Telegraph office staff connect line and battery wires to a relay with these screws, and undo them whenever the wiring changes.

- Each screw goes down into a brass block 8.5 mm deep, tapped M4 right through.
- It clamps a bare copper wire of 0.5 to 1.5 mm, looped once round the shank, against the block's top face.
- A wooden step rises 5.75 mm from the screw's axis on one side.
- Nothing may stick out below the block.
- It is tightened with an ordinary screwdriver and carries up to 0.5 A at 12 V.
- Dry indoor air.
- Four go on each relay: 800 a year.

The wire decides the head. A 7 mm head on an M4 shank overlaps it by 1.5 mm all round, enough to cover the thickest loop, and still leaves 2.2 mm to the wooden step.

The shank is 6 mm long. With a 1.5 mm wire under the head, 4.5 mm remains in the block, about six threads. With no wire it ends 2.5 mm above the block's underside. A 1.1 mm relief below the head lets it close down on thin wire too.

The head is 4 mm tall. Its slot, 0.9 mm wide and 1.4 mm deep, leaves 2.6 mm of solid metal underneath. Brass matches the block, so the joint does not corrode, and it turns and threads easily from bar.

The part in OpenSCAD (millimetres):

```openscad
// Binding screw.

$fn = 96;
eps = 0.01;

M4 = [4, 0.7];
RELIEF = [[0.4, 0.9], [0.45, 0.9], [0.5, 0.9], [0.7, 1.1], [0.8, 1.3]];  // width of a thread's relief, by pitch
BINDING_SCREW = [M4, 6, 7, 4, 0.9];  // thread, length, head_d, head_h, slot
SLOT_DEPTH = 1.6;  // in slot widths

// Corners of a threaded shank from its tip to its shoulder at z, with chamfer and relief.
function shank(thread, length, z = 0, way = -1) =
    let (
        r = thread[0] / 2,
        pitch = thread[1],
        root = r - 0.65 * pitch,
        relief = lookup(pitch, RELIEF),
        corners = [
            [0, length], [root, length], [r, length - 0.65 * pitch],
            [r, relief], [root, relief], [root, 0]
        ]
    )
    [for (c = corners) [c[0], z + way * c[1]]];

module slotted_screw(thread, length, head_d, head_h, slot) {
    r = head_d / 2;
    head = [[r, 0], [r, head_h - 0.3], [r - 0.3, head_h], [0, head_h]];

    difference() {
        rotate_extrude()
            polygon(concat(shank(thread, length), head));

        translate([-head_d, -slot / 2, head_h - SLOT_DEPTH * slot])
            cube([2 * head_d, slot, SLOT_DEPTH * slot + eps]);
    }
}

slotted_screw(
    thread = BINDING_SCREW[0],
    length = BINDING_SCREW[1],
    head_d = BINDING_SCREW[2],
    head_h = BINDING_SCREW[3],
    slot = BINDING_SCREW[4]
);
```
